Half a turn of a small gear motor raises or lowers the calibration weight of a balance. Two equal cams, one at each end of a rod, do the lifting. Datum: the cam axis and the inner face of the 3 mm steel cheek beside it.

- The cheek has a 5 mm bearing bore. On the motor's side, a 4 mm boss on the motor reaches 0.7 mm into the bore from outside.
- A steel lifter edge, 3 mm thick, runs from 0.5 to 3.5 mm inside the cheek. Parked, it lies 10.8 mm above the axis; it must sink 7.8 mm.
- Load: 12 N on the pair, which must not reach the motor's shaft.
- Motor shaft: 3 mm, 2.5 mm over its flat, ending 7 mm inside the cheek.
- Rod to the other cam: same section, starting 7.5 mm inside the cheek. Both cams must keep the same angle.
- A reflex sensor on the circuit board, whose top lies 18.4 mm below the axis, tells how the cam stands by how near its rim is.
- The motor has no brake, and the weight stays parked without current for months.
- 5 to 40 °C. 8,000 a year.

Parking without a brake shapes the rim. It is a 14 mm circle set 4 mm off the axis, with a flat that takes 0.2 mm off its highest point. The lifter rests on this flat, about 3.3 mm wide, and would have to rise before the cam could turn, so the gear's friction is enough to hold it. From flat to lowest point the lift is 10.8 - 3 = 7.8 mm.

The cam is injection moulded in acetal, which slides well on steel, with a film of grease.

- **Journal:** about 4.9 mm across, it runs in the cheek and takes the load: 6 N / (4.9 x 2.2 mm) = 0.6 MPa. It ends 0.1 mm short of the motor's boss.
- **Motor socket:** D-shaped and loose, so that the shaft only turns the cam. Its draft takes 0.13 mm by the shaft's end, and the journal has 0.09 mm of play in its bore (5 - 4.91 mm). A socket of 3.22 mm would keep just 0.09 mm of play at the shaft's end, and the load could reach the shaft. So it starts at 3.42 mm, behind a slightly wider round mouth, and keeps 3.29 mm, or 0.29 mm of play, over the flat too. With the journal resting in its bore, the motor may then sit (0.29 - 0.09) / 2 = 0.1 mm off centre before the shaft takes load. The cam has some 8° of slack either way on the shaft; the sensor reads the cam itself, so this does no harm.
- **Rod socket:** a tight D-bore, 6 mm deep, in a hub that reaches inward.
- **Symmetry:** both D-flats face the way the eccentric points, so the same moulding fits either end and the two cams line up.
- **Torque:** 12 N x 4 mm = 48 N mm at most, before friction.

CAD program (build123d, mm):

```python
"""Cam. An eccentric on a journal of its own, so that the motor's shaft, loose in its socket, only turns it. Parked, the lifter lies on its flat.
A reflex sensor on the circuit board below reads how near the rim is.
z = 0 is the rim's outer face, 0.5 mm inside the cheek's inner face; z runs inward, and y points up when parked."""

import math
from build123d import *

UP = (Align.CENTER, Align.CENTER, Align.MIN)
CUT, KEEP = Mode.SUBTRACT, Mode.INTERSECT
DRAFT = 1
CAM_D = 14
CAM_THROW = 4
CAM_FLAT = 0.2
CAM_W = 3.5
JOURNAL_D, JOURNAL_L, CAM_SOCKET, CAM_L = 5, 2.7, 7, 13
SHAFT_D = 3
SHAFT_FLAT = 2.5


def peg(d, root, tip, draft=DRAFT, mode=Mode.ADD):
    """A drafted boss or core pin between two heights, d across at its tip."""
    radii = (d / 2 + abs(tip - root) * math.tan(math.radians(draft)), d / 2)
    with Locations((0, 0, min(root, tip))):
        Cone(*(radii if tip > root else radii[::-1]), abs(tip - root), align=UP, mode=mode)


def dee(play=0):
    """The section of the motor's shaft, with its flat toward y."""
    with BuildSketch() as sketch:
        Circle((SHAFT_D + play) / 2)
        with Locations((0, SHAFT_FLAT - (SHAFT_D - play) / 2)):
            Rectangle(SHAFT_D, SHAFT_D, align=(Align.CENTER, Align.MIN), mode=CUT)
    return sketch.sketch


with BuildPart() as cam:
    with BuildSketch():
        with Locations((0, CAM_THROW)):
            Circle(CAM_D / 2)
        Rectangle(CAM_D, CAM_D + 2 * (CAM_THROW - CAM_FLAT), mode=KEEP)
    extrude(amount=CAM_W, taper=0.5)
    peg(JOURNAL_D - 0.13, 0, -JOURNAL_L, 0.5)
    peg(5.4, CAM_W, CAM_L)
    peg(SHAFT_D + 0.46, -JOURNAL_L, -1, 0.5, CUT)
    for play, mouth in ((0.42, -1), (-0.01, CAM_L)):  # the draft leaves the motor's shaft 0.29 at its end, more than the journal's play
        with BuildSketch(Plane.XY.offset(mouth)):
            add(dee(play))
        extrude(amount=CAM_SOCKET - mouth, taper=0.5, mode=CUT)

result = cam.part
```
